Under a painting robot's elbow we need a holder for the paint pressure regulator.

Zero is the forearm's axis, on the elbow's front plate. That plate has two M5 threads 61.5 mm below the axis, 8 mm to each side. A round collar of 53 mm radius stands on the plate about the axis. The regulator is 64 mm across and weighs 0.55 kg. Its flat back must stand 125 mm below the axis and face it, with its centre 62 mm in front of the plate and 20 mm to one side. In that back are two M5 threads, straight below the axis, 52 and 72 mm in front of the plate.

With hoses and sudden stops, allow 40 N in any direction, 25 mm outside the regulator's back. Solvent and paint will land on it. For 150 robots a year, one each.

The two faces stand square to each other, so a strip with one bend is enough: laser cut, folded and zinc-plated against the booth's air. It is 30 mm wide and 4 mm thick, with a 4 mm inside radius.

The foot starts 55 mm below the axis, which clears the collar by 2 mm, and runs out to the bend. The leg's outer face then lies at 125 mm, where the regulator needs it. It reaches 81 mm forward, past the further screw at 72. Each pair of 5.5 mm holes matches its M5 threads.

The foot is weakest at its own screws, where two holes leave 19 mm of width. The load acts 88.5 mm further out and 60 mm further forward, so in its worst direction the lever is 107 mm: 40 × 107 / (19 × 4² / 6) = 84 MPa. S355 steel carries that about four times over, which leaves room for knocks and fatigue. The foot also has a 12 × 6 mm slot.

CAD program (CadQuery, mm):

```python
"""Valve bracket.

z runs forward along the forearm's axis, and the elbow's front plate is at z = 150, not at zero. Below the axis is -x.
"""

import cadquery as cq

CLEARANCE = {3: 3.4, 4: 4.5, 5: 5.5, 6: 6.6, 8: 9, 10: 11, 16: 18}
ELBOW_NOSE = 150
BRACKET_T, BRACKET_BEND, BRACKET_WIDTH, BRACKET_ROOT, BRACKET_REACH, BRACKET_LEG = 4, 4, 30, -55, -125, 73
BRACKET_SCREWS = [(-61.5, y) for y in (-8, 8)]
VALVE_SCREWS = [(0, u) for u in (202, 222)]

outer_bend = BRACKET_BEND + BRACKET_T

bracket = (
    cq.Workplane("XZ")
    .moveTo(BRACKET_ROOT, ELBOW_NOSE)
    .lineTo(BRACKET_REACH + outer_bend, ELBOW_NOSE)
    .tangentArcPoint((-outer_bend, outer_bend))
    .line(0, BRACKET_LEG)
    .line(BRACKET_T, 0)
    .line(0, -BRACKET_LEG)
    .tangentArcPoint((BRACKET_BEND, -BRACKET_BEND))
    .lineTo(BRACKET_ROOT, ELBOW_NOSE + BRACKET_T)
    .close()
    .extrude(BRACKET_WIDTH / 2, both=True)
)

bracket_holes = (
    cq.Workplane("XY", origin=(0, 0, ELBOW_NOSE))
    .pushPoints(BRACKET_SCREWS)
    .circle(CLEARANCE[5] / 2)
    .extrude(BRACKET_T)
)
valve_holes = (
    cq.Workplane("YZ", origin=(BRACKET_REACH, 0, 0))
    .pushPoints(VALVE_SCREWS)
    .circle(CLEARANCE[5] / 2)
    .extrude(BRACKET_T)
)
slot = (
    cq.Workplane("XY", origin=((BRACKET_ROOT + BRACKET_REACH) / 2 - 4, 0, ELBOW_NOSE))
    .slot2D(12, 6)
    .extrude(BRACKET_T)
)

result = bracket.cut(bracket_holes).cut(valve_holes).cut(slot)
```
